The hub is the rotor's shaft in a flat gimbal motor: it joins the output plate to the bearings. Its rear face is the datum, and heights run toward the output.

- Two bearings, 35 mm bore, at 5.5 to 12.5 and 16 to 23 mm, with a loose spacer between. Their inner rings are clamped from the rear by an M35 x 0.75 nut at 1 to 5.5 mm, tightened to 15 N m. Inner rings are 39.2 mm outside; touch nothing beyond.
- Output plate: a 38.44 mm seat from 24 to 25.5 mm. Six M3 screws on a 29 mm circle enter 6.6 mm; a 2 mm pin on that circle, 30° from a screw, enters 4 mm.
- Encoder magnet holder: 9.53 mm across, pressed in from the rear, at 0.5 to 5.5 mm.
- Encoder board, fitted by the buyer: it stands still, with its seat 1 mm behind the rear face. Its chip, 8.1 mm across the corners, reaches 0.2 mm into the mouth of the holder's seat.

A 49 N side load acts at 33 mm. Output run-out should stay within 0.1 mm, and weight counts. We make 1,500 a year, for dry use.

Run-out decides how this part is made. Journal, collar, thread and holder seat are turned in one chucking from 6061-T6 bar. The journal is fine turned to 35 g6, which leaves at most 0.025 mm in the bearings yet lets them slide on.

A collar 38.4 mm across and 2.5 mm thick takes the clamp on the inner ring alone, and also centres the output plate. The nut pulls with about 15 / (0.2 x 0.035) = 2.1 kN.

The part is hollow to save weight. A 23 mm bore leaves 1.5 mm of metal on each side of the M3 threads. Below them a chamber widens to 30 mm, with a 2.5 mm wall; the clamp puts only about 8 MPa on it.

The rear wall is 7 mm thick. It holds a 9.5 mm press seat, 5.5 mm deep, whose step stops the magnet holder. Four M2.5 holes on a 24 mm circle are tapped beside it.

The part in CadQuery (millimetres):

```python
"""Hub."""

import cadquery as cq

LEAD_IN = 0.3
GLUE = 0.02  # play of a bearing ring that is bonded or clamped
TAP_DRILL = {2: 1.6, 2.5: 2.05, 3: 2.5, 4: 3.3}
PITCH = {2: 0.4, 2.5: 0.45, 3: 0.5, 4: 0.7}
TAP_ROOM = 1.7  # pitches of drilled hole under the tap's tip
TAP_CHAMFER = 0.1
RECESS_DEPTH = 3
SCREWS = 6
SCREW_M = 3
BOARD_GAP = 1  # running clearance from the board's seat to the hub
DOWEL_D = 2
DOWEL_ROOM = 0.6
BEARING_D = 35
BEARING_B = 7
SHOULDER_W = 1.5
ABUTMENT_D = 38.4  # of collar, spacer and nut, which touch the inner rings only
WASHER_H = 2
SPACER_L = SHOULDER_W + WASHER_H
NUT_T = 4.5
JOURNAL_D = BEARING_D - GLUE
HUB_COLLAR_D, HUB_COLLAR_T = ABUTMENT_D, 2.5
HUB_BORE_D, HUB_WALL = 23, 7
HUB_CHAMBER_D, HUB_CHAMBER_L = 30, 8.5  # the bore is widened between the two sets of tapped holes
HUB_HOLES, HUB_HOLE_M, HUB_HOLE_PCD, HUB_HOLE_ANGLE, HUB_HOLE_DEPTH = 4, 2.5, 24, 45, 4.5
HUB_SCREW_PCD, HUB_THREAD, HUB_DOWEL_ANGLE, HUB_DOWEL_DEPTH = 29, 7.5, 30, 4
HOLDER_D = 9.5
HOLDER_L = 5
HOLDER_STOP_D = 8
HOLDER_SUNK = 0.5  # a TSSOP-14 angle chip on the board, 1.2 high and 8.1 across its corners, runs 0.3 clear of the holder
HUB_Z = RECESS_DEPTH + BOARD_GAP
NUT_Z = HUB_Z + 1
REAR_BEARING_Z = NUT_Z + NUT_T
SPACER_Z = REAR_BEARING_Z + BEARING_B
FRONT_BEARING_Z = SPACER_Z + SPACER_L
HUB_COLLAR_Z = FRONT_BEARING_Z + BEARING_B
JOURNAL_L = HUB_COLLAR_Z - HUB_Z
HUB_L = JOURNAL_L + HUB_COLLAR_T


def face_at(z, up):
    """A workplane to drill from: its normal points along +Z if up is 1, along -Z if it is -1."""
    return cq.Workplane(cq.Plane(origin=(0, 0, z), xDir=(1, 0, 0), normal=(0, 0, up)))


def drilled_depth(m, thread):
    return round(thread + TAP_ROOM * PITCH[m], 1)


def blind_threads(part, face, pcd, count, angle, m, thread):
    """A circle of tapped holes, each with the drilled hole under it."""
    return (
        part.copyWorkplane(face)
        .polarArray(pcd / 2, angle, 360, count)
        .cskHole(m, m + 2 * TAP_CHAMFER, 90, thread)
        .copyWorkplane(face)
        .polarArray(pcd / 2, angle, 360, count)
        .hole(TAP_DRILL[m], drilled_depth(m, thread))
    )


hub = (
    cq.Workplane("XZ")
    .polyline([
        (HOLDER_D / 2, 0),
        (JOURNAL_D / 2, 0),  # journal for two 6807 bearings, threaded M35 x 0.75 at its end
        (JOURNAL_D / 2, JOURNAL_L),
        (HUB_COLLAR_D / 2, JOURNAL_L),
        (HUB_COLLAR_D / 2, HUB_L),
        (HUB_BORE_D / 2, HUB_L),
        (HUB_BORE_D / 2, HUB_WALL + HUB_CHAMBER_L),
        (HUB_CHAMBER_D / 2, HUB_WALL + HUB_CHAMBER_L),
        (HUB_CHAMBER_D / 2, HUB_WALL),
        (HOLDER_STOP_D / 2, HUB_WALL),
        (HOLDER_STOP_D / 2, HOLDER_SUNK + HOLDER_L),
        (HOLDER_D / 2, HOLDER_SUNK + HOLDER_L),
    ])
    .close()
    .revolve(360, (0, 0, 0), (0, 1, 0))
    .faces("<Z or >Z")
    .edges()
    .chamfer(LEAD_IN)
)
hub = blind_threads(hub, face_at(0, -1), HUB_HOLE_PCD, HUB_HOLES, HUB_HOLE_ANGLE, HUB_HOLE_M, HUB_HOLE_DEPTH)
hub = blind_threads(hub, face_at(HUB_L, 1), HUB_SCREW_PCD, SCREWS, 0, SCREW_M, HUB_THREAD)
hub = (
    hub.copyWorkplane(face_at(HUB_L, 1))
    .polarArray(HUB_SCREW_PCD / 2, HUB_DOWEL_ANGLE, 360, 1)
    .cskHole(DOWEL_D, DOWEL_D + 2 * LEAD_IN, 90, HUB_DOWEL_DEPTH + DOWEL_ROOM)
)

result = hub
```
